Two motor leads of 4.5 mm run in the open beside a robot's elbow, and weld spatter from below and in front must not reach them. The part is fixed to a front face with two M4 threads, one 37 mm above the other. Measured from the lower thread, the leads rise from 36 mm sideways and 7 mm up, through (64, 30), to (84, 63), and at these three points lie 52, 47 and 24 mm behind the face. They then turn forward under the motor, so nothing in front of them may rise above 65 mm. Over the screws the housing juts forward, 44 mm above the lower thread. Between the face and the leads a socket for a 50 mm² welding cable opens sideways: its axis is 28 mm behind the face and 18 mm above the lower thread, its mouth is 46 mm sideways, and its plug must go straight in. The part carries no load but knocks, and 400 are made a year.

The leads need a screen on two sides, in front and below. A bent sheet gives the first, and a sleeve on the leads gives the second. The sheet is 2 mm DC01, cut by laser, bent once and powder coated; spatter would burn through a thin plastic guard.

The front is a flat plate that starts at the two screws and rises toward the motor. Its top edge stops about 64 mm above the lower screw, so the leads pass over it.

The leads set out at roughly 40°, so the bend line lies at 38° and the flange runs below them. The flange is 86 mm long and reaches 8 mm behind the face, which leaves 20 mm to the socket's axis and still stiffens the plate. It can't screen the leads as well. A flange that reached 47 mm behind the face would bar the welding cable's plug: it would cross the socket's axis 17 mm from the mouth, and the socket's bore alone is 22 mm deep. Even so it would be too short: from (36, 7) to (64, 30), 37 mm of their run, the leads lie 47 to 52 mm behind the face, and the 9 mm beside the housing would stay open too. So against spatter from below, both leads run in a sleeve of silicone-coated glass fibre, 10 mm in bore and about 130 mm long, from the housing to the motor, drawn on before their plugs are fitted. The sleeve passes about 15 mm from the socket's axis, but it is soft and gives way to a plug thicker than 30 mm. The sheet is bent at 90° with an inside radius of 2 mm. The free side at the top lets the leads be laid in or changed once the guard's two screws are out.

The model, in build123d, without the sleeve:

```python
"""Cable guard. The lower screw's hole is at (-16, 50); the leads lie toward -x from it, and up is +y.
The plate's back, which lies on the housing's face, is at z = 2, and the flange runs backward, toward +z."""

import math
from typing import NamedTuple
from build123d import *

LEAD = 0.5  # lead-in chamfer of seats and pilots
PITCH = {3: 0.5, 4: 0.7, 5: 0.8, 6: 1, 8: 1.25, 10: 1.5, 12: 1.75}
CLEAR = {3: 3.4, 4: 4.5, 5: 5.5, 6: 6.6, 8: 9, 10: 11}
CORD_WIDTH = 3


def polar(r, angle, centre=(0, 0)):
    return centre[0] + r * math.cos(math.radians(angle)), centre[1] + r * math.sin(math.radians(angle))


def grid(us, vs):
    return [(u, v) for u in us for v in vs]


def box(u0, v0, u1, v1, r=0):
    return [(u0, v0, r), (u1, v0, r), (u1, v1, r), (u0, v1, r)]


def disc(d, centre=(0, 0)):
    return box(centre[0] - d / 2, centre[1] - d / 2, centre[0] + d / 2, centre[1] + d / 2, d / 2)


def turned(points, angle, centre=(0, 0)):
    c, s = math.cos(math.radians(angle)), math.sin(math.radians(angle))
    return [(centre[0] + p[0] * c - p[1] * s, centre[1] + p[0] * s + p[1] * c, *p[2:]) for p in points]


def bends(points):
    """Each corner (u, v, radius) of a closed outline, with its two directions and its turn (+ where it is convex)."""
    spots = [Vector(p[0], p[1]) for p in points]
    sense = math.copysign(1, sum(a.cross(b).Z for a, b in zip(spots, spots[1:] + spots[:1])))
    for p, before, here, after in zip(points, spots[-1:] + spots[:-1], spots, spots[1:] + spots[:1]):
        a, b = (here - before).normalized(), (after - here).normalized()
        yield here, p[2] if len(p) > 2 else 0, a, b, sense * math.atan2(a.cross(b).Z, a.dot(b)), sense


def outline(points):
    """The face within corners (u, v) or (u, v, radius)."""
    arcs = []
    for here, r, a, b, turn, _ in bends(points):
        reach = r * math.tan(abs(turn) / 2)
        middle = here + (b - a).normalized() * (r / math.cos(turn / 2) - r) if reach > 1e-6 else None
        arcs.append((here - a * reach, middle, here + b * reach))
    edges = []
    for (start, middle, end), following in zip(arcs, arcs[1:] + arcs[:1]):
        if middle is not None:
            edges.append(Edge.make_three_point_arc(start, middle, end))
        if (following[0] - end).length > 1e-6:
            edges.append(Edge.make_line(end, following[0]))
    return Face(Wire(edges))


def spot(axis, at, p):
    """The point at that level of the axis; p gives the other two coordinates in their order."""
    k = "xyz".index(axis[-1])
    return Vector(*p[:k], at, *p[k:2])


def way(axis):
    return spot(axis, -1 if axis[0] == "-" else 1, (0, 0))


def across(axis, at):
    """The sketch plane at that level of the axis."""
    return {"x": Plane.YZ.offset(at), "y": Plane.XZ.offset(-at), "z": Plane.XY.offset(at)}[axis[-1]]


def facing(axis, at, p=(0, 0)):
    """The place of a part whose z points along the axis."""
    return Location(Plane(spot(axis, at, p), x_dir=across(axis, at).x_dir, z_dir=way(axis)))


def prism(axis, points, start, end):
    return Solid.extrude(across(axis, start) * outline(points), way(axis[-1]) * (end - start))


def lathe(profile, place=Location()):
    """The solid of revolution of corners (radius, z) or (radius, z, fillet)."""
    return place * Solid.revolve(Plane.XZ * outline(profile), 360, Axis.Z)


class Holes(NamedTuple):
    """Holes in the face at level, which looks along up.
    kind: drill, tap (blind), tap through, ream, counter (flat floor), seat (H7, with a lead-in), sink (countersunk to its mouth),
    groove (for an O-ring of bore d)."""
    kind: str
    up: str
    level: float
    at: list
    d: float
    depth: float
    cored: float = 0  # diameter of the hole that is there before
    mouth: float = 0

    def solids(self):
        r, deep = self.d / 2, -self.depth
        if self.kind == "groove":
            return [place * lathe(box(r, deep, r + CORD_WIDTH, 1)) for place in self.places()]
        wall = [(r, 0), (r, deep)]
        if self.kind == "tap":
            core = (self.d - PITCH[self.d]) / 2
            wall += [(core, deep), (core, deep - 2 * PITCH[self.d])]
        if self.kind == "ream":
            wall += [(r - 0.1, deep), (r - 0.1, deep - 0.6)]
        if self.kind == "seat":
            wall[:1] = [(r + LEAD, 0), (r, -LEAD)]
        if self.kind == "sink":
            wall[:1] = [(self.mouth / 2, 0), (r, r - self.mouth / 2)]
        point = 0.6 * wall[-1][0] * (self.kind == "ream")  # of the drill
        tool = lathe([(0, 1), (wall[0][0], 1), *wall[wall[0][0] == wall[1][0]:], (0, wall[-1][1] - point)])
        return [place * tool for place in self.places()]

    def places(self, rise=0):
        """Where a screw sits whose head bears so far above the face."""
        return [facing(self.up, self.level, p) * Pos(0, 0, rise) for p in self.at]

    def threads(self):
        return [{"male": False, "d": self.d, "pitch": PITCH[self.d], "from": list(p.position), "to": list(p.position - way(self.up) * self.depth)}
                for p in self.places() if self.kind.startswith("tap")]


def machine(features):
    """Cuts the features from the part being built."""
    for feature in features:
        add(feature.solids(), mode=Mode.SUBTRACT, clean=False)


BOX_FRONT = 166
GUARD_SCREWS = Holes("tap through", "+x", BOX_FRONT, grid([16], [50, 87]), 4, 10)


class Sheet(NamedTuple):
    """A laser-cut blank; taps are (thread, points); each bend is (a point on its line, direction to its flange, angle), with an inside radius of one thickness;
    each tick is (u, length), engraved from the edge v = 0."""
    thick: float
    points: list
    windows: list = ()
    taps: list = ()
    bends: list = ()
    ticks: list = ()


def holes(d, points):
    return [disc(d, p) for p in points]


# The flange only stiffens the plate: it ends 8 behind the face, clear of the welding cable's plug, and a sleeve screens the leads from below
GUARD_ANGLE, GUARD_FROM = 38, (38, 42)
GUARD = Sheet(2, [(9, 42, 3), *turned([(0, 0), (18, 0), (18, -13, 4), (104, -13, 4), (104, 9, 4), (69, 37, 4)], GUARD_ANGLE, GUARD_FROM), (50, 93, 6), (9, 93, 3)],
              holes(CLEAR[4], GUARD_SCREWS.at), (),
              [(polar(5, GUARD_ANGLE - 90, GUARD_FROM), GUARD_ANGLE - 90, 90)])


def flipped(s):
    """The same blank, seen from its other side."""
    flip = lambda points: [(-p[0], *p[1:]) for p in points]
    return s._replace(points=flip(s.points), windows=[flip(w) for w in s.windows], bends=[(flip([at])[0], 180 - heading, angle) for at, heading, angle in s.bends])


s = flipped(GUARD)

with BuildPart() as piece:
    extrude(Face(outline(s.points).outer_wire(), [outline(w).outer_wire() for w in s.windows]), s.thick, dir=(0, 0, 1))
    machine(Holes("tap through", "+z", s.thick, points, d, s.thick) for d, points in s.taps)
    for u, length in s.ticks:
        add(prism("z", box(u - 0.1, -length, u + 0.1, 1), s.thick - 0.3, s.thick), mode=Mode.SUBTRACT)
    for at, heading, angle in s.bends:
        allowance = math.radians(angle) * 1.38 * s.thick
        line = Pos(*at) * Rot(0, 0, heading) * Pos(-allowance / 2, 0)
        flat = line.inverse() * piece.part
        hinge = Axis((0, 0, 2 * s.thick), (0, -1, 0))
        edge = (flat & prism("x", box(-500, -9, 500, 9), -500, 0)).faces().sort_by(Axis.X)[-1]
        flange = (flat & prism("x", box(-500, -9, 500, 9), allowance, 500)).translate((-allowance, 0, 0)).rotate(hinge, angle)
        add(line * prism("x", box(-500, -9, 500, 9), 0, 500), mode=Mode.SUBTRACT)
        add([line * Solid.revolve(edge, angle, hinge), line * flange])

result = piece.part
```
